Two of these push up the yoke that a fitting mannequin stands on. They run parallel to the lift screw, 19.5 mm to either side of its axis. Take the top of the nut's flange as zero. The rod stands there, held by an M8 screw from below, and the yoke plate's underside lies on its upper end at 196 mm, held by an M8 screw from above.

In between, the rod slides through a plastic guide 19.5 mm long, bored to suit. With the lift down, the guide's top is at 170 mm; with the lift up, at 20 mm. Screw and rods share a tube of 59 mm bore, and the screw is 16 mm thick.

Each rod carries up to 500 N lengthwise. The pair also stops the yoke from turning: a push at the mannequin's shoulder puts about 490 N sideways on each rod at the guide. Dry, indoors, no grease near fabrics. 200 a year.

Sideways load settles the diameter. With the lift up, 176 mm of rod stands free above the guide. If both ends hold it upright, the bending moment is 490 N x 176 / 2 = 43 N m. A 16 mm rod has a section modulus of 402 mm³ and sees 107 MPa, or about 115 where the thread hollows it. Stainless 304 yields at 215. A 12 mm rod would see 254 and bend.

At 16 mm there are still 3.5 mm to the lift screw and 2 mm to the tube. The 500 N lengthwise add only 2.5 MPa.

The rod is sawn from ground bar, which slides in the plastic guide as bought and doesn't rust without grease. Both ends are tapped M8, 16 mm deep, and the length is 196 mm. How far the screwed ends really hold the rod upright should be tested.

CAD program (FreeCAD, mm):

```python
"""Lift rod."""

import FreeCAD as App
import Part
from FreeCAD import Vector

LIFT_NUT_Z = 338
LIFT_ROD_D = 16
YOKE_TOP = 542
YOKE_T = 8
YOKE_UNDER = YOKE_TOP - YOKE_T
UP = Vector(0, 0, 1)
DOWN = Vector(0, 0, -1)
PITCH = {2.5: 0.45, 3: 0.5, 4: 0.7, 5: 0.8, 6: 1, 8: 1.25, 10: 1.5, 12: 1.75, 16: 2}


def drill(shape, spots, way, d, depth):
    return shape.cut([Part.makeCylinder(d / 2, depth, p, way) for p in spots])


def tap(shape, spots, way, size, depth):
    """Blind threads, drilled three pitches deeper."""
    shape = drill(shape, spots, way, size, depth)
    return drill(shape, spots, way, round(size - PITCH[size] + 0.001, 1), depth + 3 * PITCH[size])


length = YOKE_UNDER - LIFT_NUT_Z
rod = Part.makeCylinder(LIFT_ROD_D / 2, length)
rod = tap(rod, [Vector(0, 0, 0)], UP, 8, 16)
rod = tap(rod, [Vector(0, 0, length)], DOWN, 8, 16)

result = rod
Part.show(result)
```
